- The upper half of a prosthetic elbow. Origin in the hinge; x back, y outward, z up the arm.
- Hinge along y: two 18 mm bushes, 5.3 mm long, beside a drum with wrap springs, 36 mm across. With the bushes' flanges it fills y ±13.5.
- The springs' flat legs (3 mm along x, up to 1.2 along y) end in 5 mm heads resting at z = 26, at x, y = (-16.5, 9.2) and (16.5, -11.9). Pull: 550 N, or 4.3 kN when the lock slips.
- Turntable: friction ring, 48 to 59 mm, at z = 29; 20 mm bore up to z = 34; M18 × 1 nut up to z = 39, on a disc spring 1.6 mm high; 4 mm stop pin at (21.2, 0). Five wires pass the centre.
- A bumper, x 8.7 to 22, y 19.3 to 27.5, presses up at z = 18 with 650 N.
- Crank on the face y = 19: M3 at x, z = (-1.2, 13.2), (-11, 18).
- Motor holder under z = 23: M2 at x, y = (-24.7, 1.3), (-20, 1.3).
- Lock board on the face x = 19: M2 at y, z = (±16, -4). Rear cover over the board: M2 at y, z = (±16, 15.2).
- Ball cap under the legs' ends, z = -16: M3 at x, y = (8, ±16).
- Cable clips in 4 mm holes: under z = 23 at x, y = (12.5, 0), (8, 10.2), (-12.5, -4.5); on the face y = -19 at x, z = (12.5, 1).
- Yearly: 20.

The spring heads set the alloy. When the lock slips, 4.3 kN bear on the 11 mm² or so that the slot leaves under a head, about 380 MPa. 6061 yields near 275, 7075 near 500.

The whole frame fits in a 59 mm cylinder, so I turn a blank with disc, 12 mm bored stud and thread in one piece, then mill the fork. Two legs, 5.5 mm thick, stand either side of the drum. Their 18 mm seats are reamed in one pass, so the bushes line up.

A spring with its head welded on can't be threaded through a plain slot. Each gets a keyhole: the head comes up through a 5.5 mm eye, then slides into a 1.7 mm slot and rests on 3 mm of deck. A ledge outside the lateral leg takes the bumper's push directly into the disc. The stud's journal stops at z = 33.8, just under the bush's top, so the nut can always draw the joint tight.

The model, in CadQuery:

```python
"""Elbow frame."""

import math
import cadquery as cq

DOWN = (0, 0, -1)


def polar(radius, degrees, centre=(0, 0)):
    return centre[0] + radius * math.cos(math.radians(degrees)), centre[1] + radius * math.sin(math.radians(degrees))


RUN = 0.05
EDGE = 0.3
PITCH = {2: 0.4, 2.5: 0.45, 3: 0.5, 4: 0.7, 5: 0.8, 6: 1, 10: 1.5}
JOURNAL_D = 20
NUT_THREAD = 18
WASHER_THICK = 1
DISC_D, DISC_Z, DISC_TOP, STUD_TOP, STUD_BORE = 59, 23, 29, 39, 12  # the elbow frame's turntable
FLOOR_Z = DISC_TOP + WASHER_THICK
FLOOR_THICK = 3
FLOOR_TOP = FLOOR_Z + FLOOR_THICK
STOP_RADIUS = 21.2
STOP_PIN_D = 4
LEG_IN, LEG_OUT, LEG_FRONT, LEG_BACK, LEG_END = 13.5, 19, -16, 19, -16
LEG_THICK = LEG_OUT - LEG_IN
BUSH_D = 18
BUSH_FLANGE = 1
LOCK_DRUM_D = 30
VANE_THICK = 8
BUMPER_X = (8.7, 22)
BUMPER_LENGTH = 14
LEDGE_X, LEDGE_Z = BUMPER_X[0] - 2, VANE_THICK / 2 + BUMPER_LENGTH
LOCK_WIRE = 3
LOCK_GRIP = 0.09
ANCHOR_Z = 26
LOCK_RADIUS = (LOCK_DRUM_D - LOCK_GRIP + LOCK_WIRE) / 2
ANCHORS, KEYHOLE, KEYHOLE_SLOT, KEYHOLE_SEAT = [(-LOCK_RADIUS, 9.2), (LOCK_RADIUS, -11.9)], 5.5, 1.7, 7.6  # x, y
ANCHOR_SCREWS = [(x + 1.2, y - math.copysign(4.1, y)) for x, y in ANCHORS]  # their heads keep the springs' heads down
HOLDER_SCREWS = [(-24.7, 1.3), (-20, 1.3)]
CLIP_PEG = 4
CRANK_SCREWS = [(-1.2, 13.2), (-11, 18)]
LOCK_BOARD_SCREWS = [(-16, -4), (16, -4)]
COVER_SCREWS = [(-16, 15.2), (16, 15.2)]
BALL_SCREWS = [(8, -16), (8, 16)]
FRAME_CLIP = (12.5, 1)
DECK_CLIPS = [(12.5, 0), (8, 10.2), (-12.5, -4.5)]  # under the turntable


def blind_taps(plane, points, d, depth):
    """Cutters for blind threads. A blind thread has its tap drill three pitches deeper."""
    core = (d - PITCH[d]) / 2
    end = -depth - 3 * PITCH[d]
    cutter = (
        cq.Workplane("XZ")
        .polyline([(0, 0), (d / 2, 0), (d / 2, -depth), (core, -depth), (core, end), (0, end - core * 0.6)])
        .close()
        .revolve(360, (0, 0, 0), (0, 1, 0))
        .val()
    )
    return cq.Workplane(plane).pushPoints(points).eachpoint(lambda loc: cutter.moved(loc), True)


def lever(z, height, eye, other):
    """A plate round two circles (x, y, radius) and their tangents."""
    (*a, ra), (*b, rb) = eye, other
    way = math.degrees(math.atan2(b[1] - a[1], b[0] - a[0]))
    spread = math.degrees(math.acos((ra - rb) / math.dist(a, b)))
    return (
        cq.Workplane("XY", origin=(0, 0, z))
        .moveTo(*polar(ra, way + spread, a))
        .threePointArc(polar(-ra, way, a), polar(ra, way - spread, a))
        .lineTo(*polar(rb, way - spread, b))
        .threePointArc(polar(rb, way, b), polar(rb, way + spread, b))
        .close()
        .extrude(height)
    )


def elbow_frame_blank():
    shoulder = FLOOR_TOP + BUSH_FLANGE - 0.2
    disc, journal, thread, bore = DISC_D / 2, (JOURNAL_D - RUN) / 2, NUT_THREAD / 2, STUD_BORE / 2
    return (
        cq.Workplane("XZ")
        .polyline([
            (bore, LEG_END), (disc, LEG_END),
            (disc, DISC_TOP - EDGE), (disc - EDGE, DISC_TOP),
            (journal, DISC_TOP), (journal, shoulder - EDGE), (journal - EDGE, shoulder),
            (thread - 0.7, shoulder), (thread - 0.7, shoulder + 1.1), (thread, shoulder + 1.1),
            (thread, STUD_TOP - EDGE), (thread - EDGE, STUD_TOP),
            (bore + EDGE, STUD_TOP), (bore, STUD_TOP - EDGE),
        ])
        .close()
        .revolve(360, (0, 0, 0), (0, 1, 0))
    )


frame = (
    cq.Workplane("XZ")
    .polyline([(LEG_FRONT, LEG_END), (LEG_BACK, LEG_END), (LEG_BACK, DISC_Z), (LEG_FRONT, DISC_Z)])
    .close()
    .extrude(LEG_OUT, both=True)
    .edges("|Y").edges("<Z").fillet(8)
    .cut(cq.Workplane("XY").box(2 * DISC_D, 2 * LEG_IN, 2 * DISC_D))
)
frame = frame.union(
    cq.Workplane("XY", origin=(0, 0, DISC_Z)).rect(2 * DISC_D, 2 * DISC_D).extrude(STUD_TOP - DISC_Z)
)
# the extension bumper's seat
frame = frame.union(
    cq.Workplane("XY", origin=(LEDGE_X, LEG_OUT, LEDGE_Z))
    .box(LEG_BACK - LEDGE_X, DISC_D - LEG_OUT, DISC_Z - LEDGE_Z, centered=False)
)
frame = frame.intersect(elbow_frame_blank())

# keyholes: each spring's head comes up through the eye and slides forward on its seat
for (x, y), screw in zip(ANCHORS, ANCHOR_SCREWS):
    deck = cq.Workplane("XY", origin=(0, 0, DISC_Z))
    slot_length = KEYHOLE + LOCK_WIRE / 2 + KEYHOLE_SLOT
    frame = frame.cut(
        deck.center(x + (KEYHOLE - LOCK_WIRE / 2) / 2, y)
        .slot2D(slot_length, KEYHOLE_SLOT)
        .extrude(DISC_TOP - DISC_Z)
    )
    frame = frame.cut(deck.moveTo(x + KEYHOLE, y).circle(KEYHOLE / 2).extrude(DISC_TOP - DISC_Z))
    eyes = [(*screw, 3.1), (x, y, KEYHOLE_SEAT / 2), (x + KEYHOLE, y, KEYHOLE / 2 + EDGE)]
    for eye, other in zip(eyes, eyes[1:]):
        frame = frame.cut(lever(ANCHOR_Z, DISC_TOP - ANCHOR_Z, eye, other))

# side holes
frame = frame.cut(cq.Workplane("XZ").circle(BUSH_D / 2).extrude(LEG_OUT, both=True))
frame = frame.cut(
    cq.Workplane("XZ", origin=(0, LEG_OUT, 0)).pushPoints(CRANK_SCREWS).circle(3 / 2).extrude(LEG_THICK)
)
frame = frame.cut(
    cq.Workplane("XZ", origin=(0, -LEG_IN, 0)).moveTo(*FRAME_CLIP).circle(CLIP_PEG / 2).extrude(LEG_THICK)
)

# turntable holes
top = cq.Workplane("XY", origin=(0, 0, DISC_TOP))
frame = frame.cut(top.pushPoints(HOLDER_SCREWS).circle(4.2 / 2).extrude(-2.5))
frame = frame.cut(top.pushPoints(HOLDER_SCREWS).circle(2.2 / 2).extrude(DISC_Z - DISC_TOP))
frame = frame.cut(top.moveTo(STOP_RADIUS, 0).circle((STOP_PIN_D - 0.02) / 2).extrude(DISC_Z - DISC_TOP))
frame = frame.cut(top.pushPoints(DECK_CLIPS).circle(CLIP_PEG / 2).extrude(DISC_Z - DISC_TOP))
frame = frame.cut(
    cq.Workplane("XY", origin=(0, 0, DISC_Z)).pushPoints(ANCHOR_SCREWS).circle(3 / 2).extrude(ANCHOR_Z - DISC_Z)
)

# blind threads in the ends and backs of the legs
leg_ends = cq.Plane(origin=(0, 0, LEG_END), xDir=(1, 0, 0), normal=DOWN)
leg_backs = cq.Plane(origin=(LEG_BACK, 0, 0), xDir=(0, 1, 0), normal=(1, 0, 0))
frame = frame.cut(blind_taps(leg_ends, BALL_SCREWS, 3, 6))
frame = frame.cut(blind_taps(leg_backs, LOCK_BOARD_SCREWS + COVER_SCREWS, 2, 5))

result = frame
```
